This frame carries a quadcopter inside its ball-shaped cage; we need 3,000 a year. Datum: the vertical axis, with z = 0 at the cage struts.

- Cage: five level 4.8 mm struts, 193.5 mm out, every 72 degrees from the nose. A separate cap holds each with two M3 screws, 180.3 mm out and 16 mm apart.
- Centre plate: 3 mm, top at z = 10, with 15 mm arms to 30 mm round motor ends. M3 screws 37 mm out, every 90 degrees.
- Motors: four, 113 mm out on the diagonals, faces at z = 12, M3 on a 16 or 19 mm circle, from below.
- Lights: an 8 mm strip tied on facing outward, 159 mm out at z = -10.5; an upright board 15 mm high, 171 mm back.
- Electrics: a receiver 11 mm wide in the front spoke's channel, 108 mm out; on top at the rear, a 10 mm capacitor, a colour controller 11 mm wide and a light regulator 26 mm wide, 88, 122 and 164 mm back.

Each motor lifts 14 N, and a battery hit brings 140 N through the plate. Damp halls.

Hoops, spokes, motor seats and clamp pads all have to hold their places to one another, so I make them as one injection moulding in PA6-GF30, which keeps useful stiffness when damp. The outer hoop, 379 mm across, ties the five clamp pads together. An inner hoop of 318 mm carries the strip on a skirt down to z = -15, with notches for its ties.

The outer hoop and spokes are channels open downward, with 1.5 mm roofs and 1.4 mm ribs, so the walls stay nearly even and the core pulls straight out. Draft and the step at the parting line thin the ribs to about 1 mm in places. At the inner corners of the spokes and the tail only about 0.7 mm is left, as the outside is rounded there and the channel is not; the channel's corners must be rounded to match. Motor seats and clamp pads are 2 mm where screws squeeze them.

The seats lie on top of the plate's arms, so each motor screw clamps plate and frame together. One flank of each arm's bed is open, which lets the plate turn in. Slots under the motors take both screw circles. Round beds take the struts. A drafted tab at the tail holds the upright light.

CAD program (build123d, mm):

```python
"""Hoop frame."""

from functools import cache
from math import asin, atan, cos, degrees, hypot, radians, sin, sqrt, tan
from build123d import *

DRAFT, SHUT_OFF = 1, 4  # on walls, and where a mould's halves shut on each other
M3_MOULDED = 3.4
NODE_R = 196.5
RING_R = 20
STRUT_D = 4.8
SIDES = 5
FIFTH = 360 / SIDES
EDGE = 4 * NODE_R / sqrt(58 + 18 * sqrt(5))
EDGE_HALF = degrees(asin(EDGE / 2 / NODE_R))
NODE_TILT = degrees(asin(EDGE / 2 / sin(radians(FIFTH / 2)) / NODE_R))
STUB_TILT = NODE_TILT + EDGE_HALF
STRUT_TILT = degrees(atan(tan(radians(NODE_TILT)) * cos(radians(FIFTH / 2))))
BAR_R = NODE_R * cos(radians(EDGE_HALF)) + RING_R * sin(radians(EDGE_HALF))
CLAMPED_DIP = 90 - 2 * STUB_TILT - STRUT_TILT
STRUT_U = BAR_R * cos(radians(CLAMPED_DIP))
SKIN, RIB, BOLTED_T = 1.5, 1.4, 2  # roofs and ribs of the channels; motor seats and clamp pads
DECK, KEEL = 3, -6
HOOP_R, HOOP_W = 189.5, 5
LED_HOOP_R, LED_HOOP_W = 159, 1.9
SKIRT_Z, SKIRT_NOTCH = -15, 16
MOTOR_R, SEAT_D, SEAT_Z, BED_PLAY = 113, 35, 12, 0.3
ARMS = (45, 135, 225, 315)
EXTENSION_FROM, EXTENSION_W, SLOT_AT, SLOT_L, SLOT_W = MOTOR_R - 22, 20, 150, 30, 7
SLOPE_FROM, SLOPE_TO = 131, 170
WIDE_SPOKE = [(30, 8), (48, 8), (54, 3.5), (74, 3.5), (80, 8), (140, 8), (148, 4)]
SLIM_SPOKE = [(30, 8), (47, 8), (60, 3)]
CRANK_FROM, CRANK_TO, NECK_Z = 64, 76, 1
PAD_U, PAD_W, PAD_CORNER, PAD_ANGLE = 172, 34, 6, 5.3
CLAMP_SLIT, CLAMP_W, CLAMP_WALL = 0.3, 18, 1.6
CLAMP_SCREWS = [(180.3, -8), (180.3, 8)]
TAIL_U, TAIL_W, TAIL_BLEND, TAIL_HOLE = 166, 34, 8, (-175, 11)
TAB_U, TAB_W, TAB_H, TAB_T, TAB_CORNER = 170, 24, 18, 2, 6
PLATE_T = 3
ARM_W = 15
ARM_END_D = 30
PLATE_TOP = SEAT_Z - BOLTED_T
PLATE_Z = PLATE_TOP - PLATE_T
SPOKE_SCREW_R = 37
MOTOR_CIRCLE, MOTOR_SLOT, MOTOR_RELIEF = 16, 1.5, 8  # motor face "16 x 16": four M3, opposite holes 16 apart; the slots also take "16 x 19"


def polar(r, angle, z=0):
    return Vector(r * cos(radians(angle)), r * sin(radians(angle)), z)


def turned(*angles):
    return [Rot(0, 0, a) for a in angles]


def both_sides(half):
    """An outline from its (x, half width) stations."""
    return [(x, -w) for x, w in half] + half[::-1]


def drafted(sketch, top, bottom, angle=DRAFT, neutral=None):
    """A prism of the sketch that narrows downward (upward at a negative angle)."""
    with BuildPart() as prism:
        extrude(Pos(0, 0, top) * sketch, top - bottom, dir=(0, 0, -1))
        sides = [f for f in prism.faces() if abs(f.normal_at().Z) < 0.5]
        draft(sides, Plane.XY.offset(top if neutral is None else neutral), -angle)
    return prism.part


FIVE = turned(*(k * FIFTH for k in range(SIDES)))


@cache
def frame_heights():
    """The room between the frame's upper and lower faces: flat at the hoops, rising toward the plate."""
    with BuildPart() as extension:
        with BuildSketch(Plane.XZ):
            Polygon((90, PLATE_Z), (SLOPE_FROM, PLATE_Z), (LED_HOOP_R - 5, KEEL), (SLOPE_TO, KEEL), (SLOPE_TO, DECK), (SLOPE_FROM, SEAT_Z), (90, SEAT_Z), align=None)
        extrude(amount=EXTENSION_W, both=True)
    with BuildPart() as spoke:
        with BuildSketch(Plane.XZ):
            Polygon((28, NECK_Z), (CRANK_FROM, NECK_Z), (CRANK_TO, KEEL + 2), (140, KEEL + 2), (148, KEEL), (LED_HOOP_R, KEEL), (LED_HOOP_R, DECK), (CRANK_TO, DECK), (CRANK_FROM, PLATE_Z), (28, PLATE_Z), align=None)
        extrude(amount=12, both=True)
    with BuildPart() as room:
        with BuildSketch(Plane.XZ):  # the step in the outer face is the parting line
            Polygon((LED_HOOP_R - 4, KEEL), (HOOP_R + 3, KEEL), (HOOP_R + 3, -CLAMP_SLIT), (HOOP_R - 0.3, -CLAMP_SLIT), (HOOP_R - 0.5, DECK), (LED_HOOP_R - 4, DECK), align=None)
        revolve()
        with PolarLocations(0, 4, ARMS[0]):
            add(extension.part)
        with PolarLocations(0, 4):
            add(spoke.part)
    return room.part


def spoke_outline(stations):
    with BuildSketch() as outline:
        Polygon(*both_sides([*stations, (HOOP_R - 2, stations[-1][1])]), align=None)
        fillet([v for v in outline.vertices() if v.X < LED_HOOP_R], 3)
    return outline.sketch


def frame_plan():
    wide, slim = spoke_outline(WIDE_SPOKE), spoke_outline(SLIM_SPOKE)
    with BuildSketch() as extension:
        with Locations((MOTOR_R, 0)):
            Circle(SEAT_D / 2)
        Polygon(*both_sides([(EXTENSION_FROM, EXTENSION_W / 2), (HOOP_R - 2, EXTENSION_W / 2)]), align=None)
        fillet([v for v in extension.vertices() if MOTOR_R - 20 < v.X < SLOPE_FROM and abs(v.Y) < 11], 6)
        fillet(extension.vertices().group_by(Axis.X)[0], 2)
    with BuildSketch() as pad:
        Polygon(*both_sides([(PAD_U, PAD_W / 2), (HOOP_R - 2, PAD_W / 2)]), align=None)
        fillet(pad.vertices().group_by(Axis.X)[0], PAD_CORNER)
    with BuildSketch() as tail:
        Polygon(*both_sides([(TAIL_U, TAIL_W / 2), (HOOP_R - 2, TAIL_W / 2)]), align=None)
        fillet(tail.vertices().group_by(Axis.X)[0], 2)
    with BuildSketch() as plan:
        for r, width in ((HOOP_R, HOOP_W), (LED_HOOP_R, LED_HOOP_W)):
            Circle(r)
            Circle(r - width, mode=Mode.SUBTRACT)
        for outline, count, start in ((wide, 2, 0), (slim, 2, 90), (extension.sketch, 4, ARMS[0]), (pad.sketch, SIDES, 0), (tail.sketch, 1, 180)):
            with PolarLocations(0, count, start):
                add(outline)
        # the two rear pads grow into the extensions beside them
        with Locations(Rot(0, 0, 2 * FIFTH) * Pos(PAD_U, -PAD_W / 2), Rot(0, 0, 3 * FIFTH) * Pos(PAD_U, PAD_W / 2)):
            Rectangle(14, 16, align=(Align.MIN, Align.CENTER))
        crossings = (HOOP_R - HOOP_W, LED_HOOP_R, LED_HOOP_R - LED_HOOP_W)
        roots = [v for v in plan.vertices() if any(abs(hypot(v.X, v.Y) - r) < 0.01 for r in crossings)]
        tail_roots = [v for v in roots if v.X < -PAD_U]
        fillet([v for v in roots if v.X > -PAD_U], 3.2)
        fillet(plan.vertices().filter_by(lambda v: any(v.distance_to(root) < 0.01 for root in tail_roots)), TAIL_BLEND)
    return plan.sketch


def frame_channels():
    """What hollows the frame from below."""
    def pocket(stations, roof, line=0):
        with BuildSketch() as outline:
            Polygon(*both_sides(stations), align=None)
        return drafted(outline.sketch, SEAT_Z, KEEL - 1, -DRAFT, DECK) & Pos(0, 0, -roof) * Rot(0, 0, -line) * frame_heights()

    with BuildPart() as groove:
        with BuildSketch(Plane.XZ):
            with Locations((HOOP_R - HOOP_W / 2, KEEL - 1)):
                Trapezoid(HOOP_W - 2 * RIB + 0.3, DECK - SKIN - KEEL + 1, 90 - DRAFT, align=(Align.CENTER, Align.MIN))
        revolve(revolution_arc=FIFTH - 2 * PAD_ANGLE)
    inner, outer, hoop = LED_HOOP_R - LED_HOOP_W - 0.3, LED_HOOP_R, HOOP_R - HOOP_W - 0.5
    wide = [(u + RIB * (k == 0), w - RIB) for k, (u, w) in enumerate(WIDE_SPOKE)]
    slim = [(u + RIB * (k == 0), w - RIB) for k, (u, w) in enumerate(SLIM_SPOKE)]
    half = EXTENSION_W / 2 - RIB
    families = [
        ((0, 180), pocket([*wide, (inner, wide[-1][1])], SKIN)),
        ((0,), pocket([(outer, wide[-1][1]), (PAD_U, wide[-1][1])], SKIN)),
        ((180,), pocket([(outer, wide[-1][1]), (TAIL_U + RIB, wide[-1][1]), (TAIL_U + RIB, TAIL_W / 2 - RIB), (hoop, TAIL_W / 2 - RIB)], SKIN)),
        ((90, 270), pocket([*slim, (CRANK_FROM - 1, slim[-1][1])], SKIN)),
        ((90, 270), pocket([(CRANK_FROM + 1, slim[-1][1]), (inner, slim[-1][1])], 2 * SKIN)),
        ((90, 270), pocket([(outer, slim[-1][1]), (hoop, slim[-1][1])], 2 * SKIN)),
        (ARMS, pocket([(SLOPE_FROM - 0.5, half), (inner, half)], SKIN, ARMS[0])),
        (ARMS, pocket([(outer, half), (hoop, half)], SKIN, ARMS[0])),
        ([k * FIFTH for k in range(SIDES)], pocket([(PAD_U + 2, PAD_W / 2 - 5), (PAD_U + 5, PAD_W / 2 - 2), (HOOP_R - 2.5, PAD_W / 2 - 2)], DECK + CLAMP_SLIT + BOLTED_T)),
        ([k * FIFTH + PAD_ANGLE for k in range(SIDES)], groove.part),
    ]
    return [turn * cut for angles, cut in families for turn in turned(*angles)]


def clamp_outline(play):
    with BuildSketch() as outline:
        Polygon(*both_sides([(PAD_U + 2 + play, PAD_W / 2 - 2 - play), (STRUT_U + 6 if not play else HOOP_R - 0.5, PAD_W / 2 - 2 - play)]), align=None)
        fillet(outline.vertices().group_by(Axis.X)[0], PAD_CORNER - 2 - play)
    return outline.sketch


def frame_top_cuts():
    """What is sunk into the frame from above: clamp seats, slots, grooves and six shallow wells."""
    with BuildPart() as seat:
        add(drafted(clamp_outline(0), DECK + 1, -CLAMP_SLIT, neutral=0))
        with BuildSketch(Plane.XZ):  # the strut's bed, open the way its panel comes in
            with Locations(Pos(STRUT_U, 0) * Rot(0, 0, STUB_TILT)):
                Circle(STRUT_D / 2)
                Rectangle(6, STRUT_D, align=(Align.MIN, Align.CENTER))
        extrude(amount=CLAMP_W / 2 + 1, both=True)
    with BuildSketch() as slot:
        with Locations((SLOT_AT, 0)):
            SlotOverall(SLOT_L, SLOT_W)
    with BuildSketch() as groove:
        Polygon(*both_sides([(CRANK_FROM + 2, 1.2), (HOOP_R - HOOP_W - 1, 1.2)]), align=None)
    groove = (drafted(groove.sketch, SEAT_Z, DECK - SKIN - 1, neutral=DECK) - Pos(0, 0, -SKIN) * frame_heights()).solid()
    slot = drafted(slot.sketch, SEAT_Z + 1, DECK - 1, SHUT_OFF, PLATE_Z)
    wells = [polar(HOOP_R - 11, a) for a in ARMS] + [polar(LED_HOOP_R - LED_HOOP_W / 2, a) for a in (0, 180)]
    return ([turn * seat.part for turn in FIVE] + [turn * slot for turn in turned(*ARMS)] + [turn * groove for turn in turned(90, 270)]
            + [Pos(at + Vector(0, 0, DECK - 0.4)) * Solid.make_cylinder(2, 1) for at in wells])


def motor_face(width):
    """Four radial slots for a motor's screws, and the relief for the end of its shaft."""
    with BuildSketch() as face:
        Circle(MOTOR_RELIEF / 2)
        with PolarLocations((MOTOR_CIRCLE + MOTOR_SLOT) / 2, 4, 45):
            SlotCenterToCenter(MOTOR_SLOT, width)
    return face.sketch


def led_hoop_r(z):
    """The LED hoop's outer radius at a height."""
    return LED_HOOP_R - (DECK - z) * tan(radians(DRAFT))


@cache
def make_hoop_frame():
    with BuildPart() as lip:
        with BuildSketch(Plane.XZ):
            low = -STRUT_D / 2 - CLAMP_WALL
            Polygon((HOOP_R - 1.5, low), (STRUT_U + 1.5, low), (STRUT_U + 2.2, low + 1), (STRUT_U + 2.25, 0), (HOOP_R - 1.5, 0), align=None)
        extrude(amount=CLAMP_W / 2, both=True)
    with BuildPart() as skirt:
        with BuildSketch(Plane.XZ):
            inside = 2 * LED_HOOP_R - LED_HOOP_W
            Polygon((inside - led_hoop_r(SKIRT_Z), SKIRT_Z), (led_hoop_r(SKIRT_Z), SKIRT_Z), (led_hoop_r(KEEL), KEEL), (inside - led_hoop_r(KEEL), KEEL), align=None)
        revolve(revolution_arc=45 - SKIRT_NOTCH)
    with BuildPart() as arm_bed:
        # one flank is open, so that the plate turns in like a bayonet
        with BuildSketch(Plane.XY.offset(PLATE_TOP)):
            Circle(MOTOR_R + ARM_END_D / 2 + BED_PLAY)
            Polygon(*[(80, -25), (135, -25), (135, 0), (MOTOR_R, 0), (MOTOR_R, ARM_W / 2 + BED_PLAY), (80, ARM_W / 2 + BED_PLAY)], align=None, mode=Mode.INTERSECT)
            with Locations((MOTOR_R, 0)):
                Circle(ARM_END_D / 2 + BED_PLAY)
            with Locations((MOTOR_R - 15, ARM_W / 2)):
                Circle(2)
        extrude(amount=-PLATE_T - 2)
        extrude(Pos(MOTOR_R, 0, SEAT_Z) * motor_face(M3_MOULDED), BOLTED_T + 1, both=True)
    with BuildPart() as tab:
        with BuildSketch(Plane.YZ.offset(-TAB_U)):
            with Locations((0, DECK)):
                Trapezoid(TAB_W, TAB_H, 90 - DRAFT, align=(Align.CENTER, Align.MIN))
        extrude(amount=TAB_T / 2, both=True)
        draft(tab.faces().filter_by(Axis.X), Plane.XY.offset(DECK), DRAFT / 2)
        fillet(tab.edges().group_by(Axis.Z)[-1].filter_by(Axis.X), TAB_CORNER)
    with BuildPart() as frame:
        add(drafted(frame_plan(), SEAT_Z + 1, KEEL - 1, neutral=DECK))
        add(frame_heights(), mode=Mode.INTERSECT)
        add(frame_channels(), mode=Mode.SUBTRACT)
        with PolarLocations(0, SIDES):
            add(lip.part)
        with PolarLocations(0, 8, (SKIRT_NOTCH - 45) / 2):
            add(skirt.part)
        add(tab.part)
        add(frame_top_cuts(), mode=Mode.SUBTRACT)
        with PolarLocations(0, 4, ARMS[0]):
            add(arm_bed.part, mode=Mode.SUBTRACT)
        with BuildSketch(Plane.XY.offset(PLATE_Z)):
            with PolarLocations(SPOKE_SCREW_R, 4):
                Circle(M3_MOULDED / 2)
            with PolarLocations(59, 2):
                Rectangle(5, 2.8)
            with PolarLocations(0, SIDES), Locations(*CLAMP_SCREWS):
                Circle(M3_MOULDED / 2)
            with Locations(TAIL_HOLE):
                Circle(M3_MOULDED / 2)
        extrude(amount=KEEL - PLATE_Z, mode=Mode.SUBTRACT)
    return frame.part


result = make_hoop_frame()
```
